Needed: 8,000 rollers a year to guide a stacker's fork carriage along two round columns, four to a machine. Each runs on one side of a column and also keeps the carriage from shifting sideways.

Positions count from the column's axis.

- Column: 35 mm across, chromed steel. The roller's axis crosses it at right angles, 35.5 mm away.
- The roller turns on a fixed 20 mm stub with a dry bush, 20 x 23 x 25 mm, pressed into the roller.
- Endways it runs between a collar face 20.5 mm outboard and a washer 7.5 mm inboard, with about 1 mm of play at each.
- Plates are welded to the column at a plane 17.5 mm inboard. Stay at least 8 mm clear of it, for the weld beads.
- A carriage beam passes 24.5 mm from the roller's axis.
- Load: 6.5 kN towards the column, at up to 0.2 m/s.
- Dry indoor use, without greasing.

A flat roller would touch a round column at a point and give no side guidance, so the tread is concave. Its groove has a radius of 17.7 mm against the column's 17.5, which spreads the load but leaves room to roll. The throat is 36 mm across and lies over the column's axis.

The roller is 26 mm wide, which leaves 1 mm of play at each end. The groove isn't central: the inboard face is only 6.5 mm from the throat, so it passes the welded plates at 11 mm. On the outboard side a full rim, 46 mm across, holds the column sideways. Rollers on the opposite column hold the other way. With a radius of 23 mm the rim clears the beam by 1.5 mm.

The bore is 23 mm for the bush and leaves a 6.5 mm wall under the throat. The bush sees 6,500 / (20 x 25) = 13 MPa on average. But the load lies over the throat, about 6 mm from the bush's inboard end, so only some 3 x 6 = 18 mm of its length bears, and the pressure at that end peaks at 2 x 6,500 / (20 x 18) = 36 MPa. A dry bush of sintered bronze and PTFE carries up to 140 MPa, but only at a creep. At 0.2 m/s the bush slides on the stub at 0.2 x 10 / 18 = 0.11 m/s. Over the 18 mm that bear, the mean is 6,500 / (20 x 18) = 18 MPa, which makes 18 x 0.11 = 2.0 MPa m/s. Such bushes take about 1.8 in steady running and 3.6 in short runs, and a full descent of 1.4 m lasts only 7 s, so on the mean it passes. But the inboard end gets 36 x 0.11 = 4.0, which is over both limits. That end wears first, and its life is not yet proven: before the series, lower a fully loaded carriage at full speed for as many descents as the machine must last, and measure the bush there.

I turn it from C45 bar, tumble it and zinc plate it with the bore masked, to keep the press fit.

The part in CadQuery (millimetres):

```python
"""Guide roller, about its own axis: z = 0 is the inboard face, +z points outboard, and the column's axis crosses at z = 6.5."""

import cadquery as cq

ROLLER_D, ROLLER_THROAT, ROLLER_GROOVE, ROLLER_W = 46, 36, 17.7, 26
ROLLER_MID = 6.5  # from the inboard face to the throat; leaves 11 to the plates welded to the column, and passes their beads
BUSH = (20, 23, 25)  # wrapped bush: bore, outside, length

groove = (
    cq.Workplane("XZ")
    .moveTo(ROLLER_THROAT / 2 + ROLLER_GROOVE, ROLLER_MID)
    .circle(ROLLER_GROOVE)
    .revolve(360, (0, 0, 0), (0, 1, 0))
)

roller = (
    cq.Workplane("XY")
    .circle(ROLLER_D / 2)
    .circle(BUSH[1] / 2)
    .extrude(ROLLER_W)
    .cut(groove)
)

result = roller
```
